- Body of a worm-driven turntable; 42 N of weight, 8 N m at a stall; 150 a year.
- Datum: table axis; z = 0 at the mounting surface. An 8 mm foot lies between it and this piece.
- Bearings: Ø52 outer rings, z 7.7 to 23.7, fitted from below. A ring with six M3 screws on Ø59 clamps them upward.
- Wheel Ø72.8, z 26 to 34; flange and table hub Ø70 from there to z 44.5, where the table spreads out. The teeth need greasing.
- Worm carrier, x 30 to 50, y -47 to 33, z 19 to 41, with 3.5 mm steps along its upper and lower back edges and a Ø19 spigot that runs on to y -51.5, into the motor adapter: enters from +x, slides in x, locked by M3 screws from behind at x 34, z 25 and 35.
- Side cover on x = 50.5: M4 at y -27.5 and 35, z 14.
- Motor adapter on y = -47.5: M4 at (x, z) (-27, 15.5), (10, 14.5), (-9, 28).
- Foot: M4 at (±20, ±36); Ø4 pin at (44.5, -41), 4 proud.
- M5 x 40 bolts from above at (-44.5, ±41), (44.5, 41), 8 mm into the surface.
- Coupling screw near (44.5, -41), keyed from above.
- Ø4 sensor from the front: x 13.5, z 22, tip y -26, 14 long. Its lead leaves through the motor adapter at x 13.5, z 30.
- Scale ring Ø100 on the table, from z 46 up: read against a line on top of this piece, at -30° from +x.

Bearings, wheel and worm must keep their places to each other, so one block holds them all. It is milled from 6061-T6, 105 x 95 x 36 mm.

The bearing seat is bored Ø52 from below up to a lip 1.5 mm thick with a Ø49 opening. The lip takes the clamp ring's grip but not the table's weight, which presses the rings down onto the clamp ring. The seat is 0.3 mm shorter than the stack, so the clamp ring always grips. Above it a Ø76 cavity clears the wheel by 1.6 mm and leaves 9.5 mm of wall at front and back.

The carrier's room opens to the side and the front. It is 0.5 mm higher than the carrier, which slides on the lower wall, and its R3.2 corners suit the cutter.

The M5 heads sink to z = 32, where 40 mm bolts reach 8 mm into the surface below. A Ø9.5 hole in the fourth corner lets the key down to the coupling. An M5 hole in the back, closed by a plug, opens onto the teeth for grease.

CAD program (build123d, mm):

```python
"""Rotary housing."""

from dataclasses import dataclass
from math import cos, radians, sin, tan
from build123d import *

X, Y, Z = Vector(1, 0, 0), Vector(0, 1, 0), Vector(0, 0, 1)
PITCH = {2: 0.4, 2.5: 0.45, 3: 0.5, 4: 0.7, 5: 0.8, 6: 1}
CORE = {2: 1.6, 2.5: 2.05, 3: 2.5, 4: 3.3, 5: 4.2, 6: 5}
CLEARANCE = {2: 2.4, 2.5: 2.9, 3: 3.4, 4: 4.5, 5: 5.5, 6: 6.6}
COUNTERBORE = {2.5: 5, 3: 6, 4: 7.5, 5: 9.5, 6: 11}
POINT = 0.5 / tan(radians(59))  # a drill point's length over its diameter
LEAD_IN = 0.3
EDGE = 0.6
RELIEF = 0.5
PIN_PLAY = 0.03
PROUD = 0.3  # a pair's outer rings stand out of their bore by more than two widths may fall short (0.24), so that the retainer clamps them
B6808 = (40, 44, 52, 7)
LEAD_BUSH = (3, 4.5, 12)
BOX_WAY = 4.5
WAY_D = LEAD_BUSH[1]
ROTARY_FOOT, ROTARY_X, ROTARY_Y, ROTARY_TOP, ROTARY_R = (111, 97, 8), 54.5, 47.5, 44, 3
ROTARY_BOLTS, ROTARY_BOLT_Z, FOOT_BOLTS, DOWEL = (44.5, 41), 32, (40, 72), (4, 16)
INDEX_ANGLE, INDEX_R, INDEX_DEPTH = -30, (49, 56), 0.3
WORM_X = 40
WORM_Z = 30
ADAPTER = 44
ADAPTER_SCREWS = ((-27, 15.5), (10, 14.5), (-9, 28))
SIDE_COVER_T = 4
SIDE_COVER_SCREWS = ((-27.5, 14), (35, 14))
CARRIER_HALF = (10, 11)
CARRIER_BACK = 33
CARRIER_SCREWS = (34, 5)
ROOM_R = 3.2
BEARING_GAP, LIP_D, LIP_T, CAVITY_D = 2, 49, 1.5, 76
CLAMP_PCD = 59
GREASE_PLUG = (5, 6)
HOME_SWITCH = (4, 14)
HOME_Y = -26
HOME_Z = 22
FOOT_H, HOUSING_SIDE = ROTARY_FOOT[2], ROTARY_X - SIDE_COVER_T
BEARING_Z = FOOT_H - PROUD
BEARING_TOP = BEARING_Z + 2 * B6808[3] + BEARING_GAP


def block(x, y, z, r=0, mode=Mode.ADD):
    """A block between the limits x, y and z, with upright corners of radius r."""
    with BuildSketch(Plane.XY.offset(min(z))) as plan:
        with Locations((sum(x) / 2, sum(y) / 2)):
            Rectangle(abs(x[1] - x[0]), abs(y[1] - y[0]))
        if r:
            fillet(plan.vertices(), r)
    extrude(plan.sketch, abs(z[1] - z[0]), mode=mode)


def both(half):
    return -half, half


def pairs(half_x, half_y):
    return [(x, y) for x in both(half_x) for y in both(half_y)]


def circle_of(d, count, start=0):
    return [(d / 2 * cos(radians(start + k * 360 / count)), d / 2 * sin(radians(start + k * 360 / count))) for k in range(count)]


def section(points):
    """The half section through (diameter, z) points."""
    return Face(Wire.make_polygon([(d / 2, 0, z) for d, z in points]))


def turn(points, mode=Mode.ADD):
    revolve(section(points), Axis.Z, mode=mode)


def outer_edges(part, axis, end):
    return part.faces().sort_by(axis)[end].outer_wire().edges()


@dataclass(frozen=True)
class Holes:
    """Holes of one kind: their mouths, the way in, and the full diameter's depth."""
    name: str
    kind: str  # tap, drill, ream or bore
    d: float
    mouths: list
    into: Vector
    depth: float
    through: bool = True
    head: tuple = ()  # counterbore: diameter, depth
    sink: float = 0  # countersink's diameter

    @property
    def drilled(self):
        """The drill's diameter, and how deep its full diameter goes."""
        if self.kind == "tap":
            return CORE[self.d], self.depth + (0 if self.through else 1.5 * PITCH[self.d] + 0.1)
        if self.kind == "ream":
            return round(self.d - 0.2, 1), self.depth + (0 if self.through else 0.6)
        return self.d, self.depth

    def cutter(self):
        d, depth = self.drilled
        if self.head:
            mouth = [(self.head[0], 0), self.head, (self.d, self.head[1])]
        else:
            mouth = [(self.sink, 0), (self.d, (self.sink - self.d) / 2)] if self.sink else [(self.d, 0)]
        end = [(0, self.depth)]
        if not self.through and self.kind != "bore":
            end = [(d, self.depth), (d, depth)] * (d != self.d) + [(0, depth + POINT * d)]
        return Solid.revolve(section([(0, 0), *mouth, (self.d, self.depth), *end]), 360, Axis.Z)

    def seats(self, depth=None):
        """Where the screws' heads bear, or what stands so deep in the holes."""
        depth = (self.head[1] if self.head else 0) if depth is None else depth
        return [Plane(Vector(p) + self.into * depth, z_dir=-self.into).location for p in self.mouths]


def tapped(name, m, mouths, into, depth, through=False):
    return Holes(name, "tap", m, mouths, into, depth, through)


def clearing(name, m, mouths, into, depth, sunk=0, head=0):
    return Holes(name, "drill", CLEARANCE[m], mouths, into, depth, head=(head or COUNTERBORE[m], sunk) if sunk else ())


def drilled(name, d, mouths, into, depth, through=True):
    return Holes(name, "drill", d, mouths, into, depth, through)


def reamed(name, d, mouths, into, depth, through=False):
    return Holes(name, "ream", d, mouths, into, depth, through, sink=d + 2 * LEAD_IN)


def bored(name, d, mouths, into, depth, through=False):
    return Holes(name, "bore", d, mouths, into, depth, through, sink=d + 2 * LEAD_IN)


def table(*holes):
    return {h.name: h for h in holes}


def drill(holes):
    for h in holes.values():
        add([Plane(p, z_dir=h.into) * h.cutter() for p in h.mouths], mode=Mode.SUBTRACT)


ROTARY_CORNERS = [(-ROTARY_BOLTS[0], -ROTARY_BOLTS[1]), (-ROTARY_BOLTS[0], ROTARY_BOLTS[1]), ROTARY_BOLTS]
DOWEL_AT, DOWEL_OUT = (ROTARY_BOLTS[0], -ROTARY_BOLTS[1]), (DOWEL[1] - FOOT_H) / 2  # the coupling takes the fourth bolt's place
FOOT_POINTS, CLAMP_POINTS = pairs(FOOT_BOLTS[0] / 2, FOOT_BOLTS[1] / 2), circle_of(CLAMP_PCD, 6)
HOUSING_H, ROTARY_BOX_X = ROTARY_TOP - FOOT_H, WORM_X - ADAPTER / 2
CARRIER_X, CARRIER_Z = ([middle + v for v in both(half)] for middle, half in zip((WORM_X, WORM_Z), CARRIER_HALF))
LOCK_POINTS = [(CARRIER_SCREWS[0], WORM_Z + z) for z in both(CARRIER_SCREWS[1])]
HOME_X, HOME_BACK = ROTARY_BOX_X - BOX_WAY, HOME_Y - HOME_SWITCH[1]
ROTARY_HOLES = table(
    bored("bearings", B6808[2], [(0, 0, FOOT_H)], Z, BEARING_TOP - FOOT_H),
    tapped("clamp ring", 3, [(x, y, FOOT_H) for x, y in CLAMP_POINTS], Z, 6),
    tapped("foot", 4, [(x, y, FOOT_H) for x, y in FOOT_POINTS], Z, 7.5),
    reamed("dowel", DOWEL[0] + PIN_PLAY, [(*DOWEL_AT, FOOT_H)], Z, DOWEL_OUT + 1),
    clearing("bolts", 5, [(x, y, ROTARY_TOP) for x, y in ROTARY_CORNERS], -Z, HOUSING_H, ROTARY_TOP - ROTARY_BOLT_Z),
    drilled("key to the coupling", COUNTERBORE[5], [(*DOWEL_AT, ROTARY_TOP)], -Z, ROTARY_TOP - CARRIER_Z[1]),
    tapped("side cover", 4, [(HOUSING_SIDE, y, z) for y, z in SIDE_COVER_SCREWS], -X, 9.6),
    tapped("adapter", 4, [(x, -ROTARY_Y, z) for x, z in ADAPTER_SCREWS], Y, 6),
    drilled("home switch", HOME_SWITCH[0] + 0.1, [(HOME_X, -ROTARY_Y, HOME_Z)], Y, ROTARY_Y + HOME_Y, False),
    clearing("carrier", 3, [(x, ROTARY_Y, z) for x, z in LOCK_POINTS], -Y, ROTARY_Y - CARRIER_BACK, 4.5),
    tapped("grease", GREASE_PLUG[0], [(0, ROTARY_Y, WORM_Z)], -Y, ROTARY_Y - CAVITY_D / 2 + RELIEF, True))  # it opens onto the wheel's teeth, which carry the grease to the worm
INDEX_LINE = [Vector(r, 0, ROTARY_TOP).rotate(Axis.Z, INDEX_ANGLE) for r in INDEX_R]

with BuildPart() as housing:
    block((-ROTARY_X, HOUSING_SIDE), both(ROTARY_Y), (FOOT_H, ROTARY_TOP))
    fillet(housing.edges().filter_by(Axis.Z).group_by(Axis.X)[0], ROTARY_R)
    chamfer(outer_edges(housing, Axis.Z, -1), EDGE)
    turn([(0, 0), (LIP_D, 0), (LIP_D, BEARING_TOP + LIP_T), (CAVITY_D, BEARING_TOP + LIP_T), (CAVITY_D, ROTARY_TOP), (0, ROTARY_TOP)], Mode.SUBTRACT)
    with BuildSketch(Plane.YZ.offset(CARRIER_X[0] - RELIEF)):  # the carrier's room, open to the side and the front; it slides on the lower wall
        with Locations((CARRIER_BACK, CARRIER_Z[0])):
            RectangleRounded(2 * ROTARY_Y, 2 * CARRIER_HALF[1] + RELIEF, ROOM_R, align=(Align.MAX, Align.MIN))
    extrude(amount=ROTARY_X, mode=Mode.SUBTRACT)
    with BuildSketch(Plane.XZ.offset(-HOME_BACK)):  # the way of the home switch's lead
        with Locations((HOME_X, (HOME_Z + WORM_Z) / 2)):
            SlotCenterToCenter(WORM_Z - HOME_Z, WAY_D, rotation=90)
    extrude(amount=ROTARY_Y, mode=Mode.SUBTRACT)
    with BuildSketch(Plane(INDEX_LINE[0], x_dir=Z, z_dir=INDEX_LINE[1] - INDEX_LINE[0])):  # the scale's index
        RegularPolygon(INDEX_DEPTH, 4)
    extrude(amount=INDEX_R[1] - INDEX_R[0], mode=Mode.SUBTRACT)
    drill(ROTARY_HOLES)

result = housing.part
```
